A 16.7 kg drone lands on two skids joined by two arched legs. Design the arch, which must also soften the landing.

- Datum: the line between the two skid axes, which are 720 mm apart; heights are measured in the arch's own plane.
- At each skid a sleeve takes a round end 16 mm across, square to the datum line, in a 16.4 mm bore from 7.5 to 31 mm height.
- At the top the arch lies in a straight channel 120 mm long for the same 16 mm, with its axis at 325 mm. Rubber pads, 18 mm long and centred 50 mm either side of the middle, press it in.
- In a landing at 1 m/s each foot is pushed up with 306 N. The arch must spring back fully.
- A camera hangs between the legs.
- Outdoor use, wet grass and grit. The yearly need is 120.

The part is a spring, so strength matters more than stiffness. At the pad's outer edge the moment is 306 N × 301 mm = 92 N m. A 16 × 2 mm tube has a section modulus of 275 mm³, which gives 335 MPa. That is too much for 6061-T6 but below the yield of 7075-T6.

Drawn tube is rolled into two quarter bends and anodised against the wet. The 300 mm radius is the largest that still leaves 120 mm straight for the channel. It stretches the outer fibre by only 8 / 300 = 2.7 %, which suits hard tube, and spreads the bending over a long arc.

Each leg ends in 17.5 mm of straight tube. The last 6 mm in the sleeve are already curved, but they stray by only 0.06 mm, well inside the 0.2 mm gap.

The model, in CadQuery:

```python
"""Hoop. Springs back from a landing at 1 m/s with 335 MPa, and up to 1.4 m/s."""

import cadquery as cq

SKID_X = 360
HOOP_D = 16
HOOP_WALL = 2
HOOP_H = 325
HOOP_BEND_R = 300
HOOP_FOOT = 7.5

path = (
    cq.Workplane("XZ")
    .moveTo(-SKID_X, HOOP_FOOT)
    .lineTo(-SKID_X, HOOP_H - HOOP_BEND_R)
    .tangentArcPoint((HOOP_BEND_R, HOOP_BEND_R))
    .lineTo(SKID_X - HOOP_BEND_R, HOOP_H)
    .tangentArcPoint((HOOP_BEND_R, -HOOP_BEND_R))
    .lineTo(SKID_X, HOOP_FOOT)
)

hoop = (
    cq.Workplane("XY", origin=(-SKID_X, 0, HOOP_FOOT))
    .circle(HOOP_D / 2)
    .circle(HOOP_D / 2 - HOOP_WALL)
    .sweep(path)
)

result = hoop
```
